Design the housing that guides a drive tray on a slot card and takes its plugging force.

Datum: X back from the bracket's face, Y from the tray's centre line, Z from the board's underside (board 1.57 thick).

- Tray: rails' outer faces Y ±35.7, lower edges Z 2.6; floor top Z 13.1, ribs to 13.7 at |Y| 17.7 to 22.1; rear edge X 120.6. A key reaches Y -37.2 below Z 4.2.
- Strike: lies on the outside at Y 39; M2 screws X 10.5 and 16.5, Z 8.8; its lip enters at X 4.9 to 5.9. A forked hook behind it, at Z 4.95 to 6.45 and 10.95 to 12.45, swings to Y 37.7.
- Earth springs: under the roof at Y ±24.5, 1.6 high as fitted.
- Board screws: M2 at X 9.8 and 72.5, Y ±34.8, in board holes of 3.2; M3 at X 125.5, Y ±38.5. Bracket screw heads, 5 wide, at X 15, Y ±38.5.

Top limit Z 16.04. The strike pulls 130 N forwards. A 25 W drive needs air. 20,000 a year.

One folded channel of 1.0 steel guides the tray, carries the load and conducts to earth. It comes from a progressive die and is plated in black nickel, which conducts, before the earth springs are welded in. The roof's underside is at Z 14.7 for those springs and its top at 15.7; sheet of 1.5 would exceed the limit.

Inward ledges at Z 2.57 carry the rails. The walls stand at Y ±38 to clear hook and key, so embossed guides reach in to ±35.9 near the plug, and a pad reaches to -36.05 at the mouth, above the key's path. Two runners in the roof leave 0.3 over the tray's floor, and two folded tabs stop its rear edge.

Six screws share 130 N, about 22 N each. The M2 holes have extruded collars for thread, and those on the ledges also locate in the board. The ledges are notched over the bracket screws' heads. Three roof openings of 25 x 43 pass the air.

The part in CadQuery (millimetres):

```python
"""Cage."""

import cadquery as cq

BOARD_T = 1.57
M3_Y, M2_Y, M3_X0, M3_X1, M2_XS = 38.5, 34.8, 15, 125.5, (9.8, 72.5)
BRACKET_SCREWS = [(M3_X0, s * M3_Y) for s in (1, -1)]
REAR_SCREWS = [(M3_X1, s * M3_Y) for s in (1, -1)]
CAGE_SCREWS = [(x, s * M2_Y) for x in M2_XS for s in (1, -1)]
DRIVE_ROOM = 70.4
PAN_T = 0.5
FLOOR_Z = 12.6
PAN_X1 = 120.6
PAN_Y = DRIVE_ROOM / 2 + PAN_T
VENT_R = 2
VENT_XS = (35.5, 65.5, 95.5)
CAGE_T, CAGE_R, CAGE_Y, CAGE_X0, ROOF_Z = 1, 0.6, 38, 1.1, 14.7
CAGE_X1 = PAN_X1 - CAGE_R
SIDE_PLAY, ROOF_PLAY, M2_COLLAR_H = 0.2, 0.3, 0.7
LEDGE_Y, HEAD_ROOM, HEAD_ROOM_Z = 32, 6, 4.4
LUG_X0, LUG_X1, LUG_EDGE, LUG_R, LUG_HOLE = 121.5, 129.5, 42.5, 2, 3.4
GUIDE_Y, GUIDE_Z, GUIDE_W, GUIDE_X0, GUIDE_X1 = PAN_Y + SIDE_PLAY, 8.5, 2, 90, 113
PAD_X, PAD_L, PAD_Y = 7, 3, GUIDE_Y + 0.15
RUNNER_W, RUNNER_H = 1, ROOF_Z - FLOOR_Z - PAN_T - ROOF_PLAY  # the guides in the roof
MOUTH_X, MOUTH_Y = 7.4, 36.7
STOP_Y, STOP_W, STOP_Z = 30, 6, 11.5
ROOF_VENT, ROOF_VENT_SHIFT = (25, 43), 3.5
LEAF_Y = 24.5
STRIKE_Z = 8.8
STRIKE_SCREWS = (10.5, 16.5)


def block(x0, x1, y0, y1, z0, z1):
    """A box, by its sides."""
    return cq.Workplane("XY").box(x1 - x0, y1 - y0, z1 - z0, centered=False).translate((x0, y0, z0))


def emboss(body, plane, length, width, height, t):
    """Raises a rib with 45 degree walls from the face of the body that lies in plane."""
    # the rib's foot is sunk half way into the sheet
    rib = (
        cq.Workplane("XY", origin=(0, 0, -t / 2))
        .rect(length + 2 * height, width + 2 * height)
        .extrude(height + t / 2)
        .edges("|Z").fillet(width / 4 + height)
        .faces(">Z").edges().chamfer(height)
    )
    rib = cq.Workplane(obj=rib.val().moved(plane.location))
    return body.union(rib).cut(rib.translate(plane.zDir * -t))


t = CAGE_T
top = ROOF_Z + t

# the bent sheet: roof, walls and ledges
cage = (
    block(CAGE_X0, CAGE_X1, -CAGE_Y - t, CAGE_Y + t, BOARD_T, top)
    .edges("|X").fillet(CAGE_R + t)
    .cut(block(CAGE_X0, CAGE_X1, -CAGE_Y, CAGE_Y, BOARD_T + t, ROOF_Z).edges("|X").fillet(CAGE_R))
    .cut(block(CAGE_X0, CAGE_X1, -LEDGE_Y, LEDGE_Y, 0, BOARD_T + 2 * t))
)

lugs = (
    cq.Workplane("XY", origin=(0, 0, BOARD_T))
    .polyline([
        (CAGE_X1, LEDGE_Y),
        (LUG_X1, LEDGE_Y),
        (LUG_X1, LUG_EDGE),
        (LUG_X0, LUG_EDGE),
        (LUG_X0, CAGE_Y - CAGE_R),
        (CAGE_X1, CAGE_Y - CAGE_R),
    ])
    .close()
    .extrude(t)
    .edges("|Z and >X").fillet(LUG_R)
    .mirror("XZ", union=True)
)
cage = cage.union(lugs)

# the mouth is cut back for the strike
cage = cage.cut(block(0, MOUTH_X, MOUTH_Y, LUG_EDGE, 0, top))

# the ledges' front ends, and room for the bracket's screws
cage = cage.cut(block(0, MOUTH_X, -LUG_EDGE, LUG_EDGE, 0, HEAD_ROOM_Z))
cage = cage.cut(
    cq.Workplane("XY").pushPoints(BRACKET_SCREWS).rect(HEAD_ROOM, HEAD_ROOM).extrude(HEAD_ROOM_Z)
)

# tapped collars; the ledges' locate in the board
strike_points = [(x, STRIKE_Z) for x in STRIKE_SCREWS]
wall_collars = (
    cq.Workplane("XZ", origin=(0, CAGE_Y, 0))
    .pushPoints(strike_points).circle((2 + t) / 2).extrude(M2_COLLAR_H)
)
wall_holes = (
    cq.Workplane("XZ", origin=(0, CAGE_Y + t, 0))
    .pushPoints(strike_points).circle(2 / 2).extrude(M2_COLLAR_H + t)
)
ledge_plane = cq.Workplane("XY", origin=(0, 0, BOARD_T - M2_COLLAR_H))
ledge_collars = ledge_plane.pushPoints(CAGE_SCREWS).circle((2 + t) / 2).extrude(M2_COLLAR_H)
ledge_holes = ledge_plane.pushPoints(CAGE_SCREWS).circle(2 / 2).extrude(M2_COLLAR_H + t)
cage = cage.union(wall_collars).union(ledge_collars).cut(wall_holes).cut(ledge_holes)

# stops for the tray
for s in (1, -1):
    stop = (
        cq.Workplane("XZ", origin=(0, s * STOP_Y, 0))
        .moveTo(CAGE_X1 - t, ROOF_Z)
        .lineTo(PAN_X1 - CAGE_R, ROOF_Z)
        .tangentArcPoint((PAN_X1, ROOF_Z - CAGE_R), relative=False)
        .lineTo(PAN_X1, STOP_Z)
        .lineTo(PAN_X1 + t, STOP_Z)
        .lineTo(PAN_X1 + t, ROOF_Z - CAGE_R)
        .tangentArcPoint((PAN_X1 - CAGE_R, top), relative=False)
        .lineTo(CAGE_X1 - t, top)
        .close()
        .extrude(STOP_W / 2, both=True)
    )
    cage = cage.union(stop)

cage = emboss(cage, cq.Plane((PAD_X, -CAGE_Y, GUIDE_Z), (1, 0, 0), (0, 1, 0)),
              PAD_L, GUIDE_W, CAGE_Y - PAD_Y, t)
x, length = (GUIDE_X0 + GUIDE_X1) / 2, GUIDE_X1 - GUIDE_X0
for s in (1, -1):
    cage = emboss(cage, cq.Plane((x, s * CAGE_Y, GUIDE_Z), (1, 0, 0), (0, -s, 0)),
                  length, GUIDE_W, CAGE_Y - GUIDE_Y, t)
    cage = emboss(cage, cq.Plane((x, s * LEAF_Y, ROOF_Z), (1, 0, 0), (0, 0, -1)),
                  length, RUNNER_W, RUNNER_H, t)

vents = (
    cq.Workplane("XY")
    .pushPoints([(x + ROOF_VENT_SHIFT, 0) for x in VENT_XS])
    .rect(*ROOF_VENT)
    .extrude(top)
    .edges("|Z").fillet(VENT_R)
)
cage = cage.cut(vents)

cage = cage.cut(
    cq.Workplane("XY").pushPoints(REAR_SCREWS).circle(LUG_HOLE / 2).extrude(BOARD_T + t)
)

result = cage
```
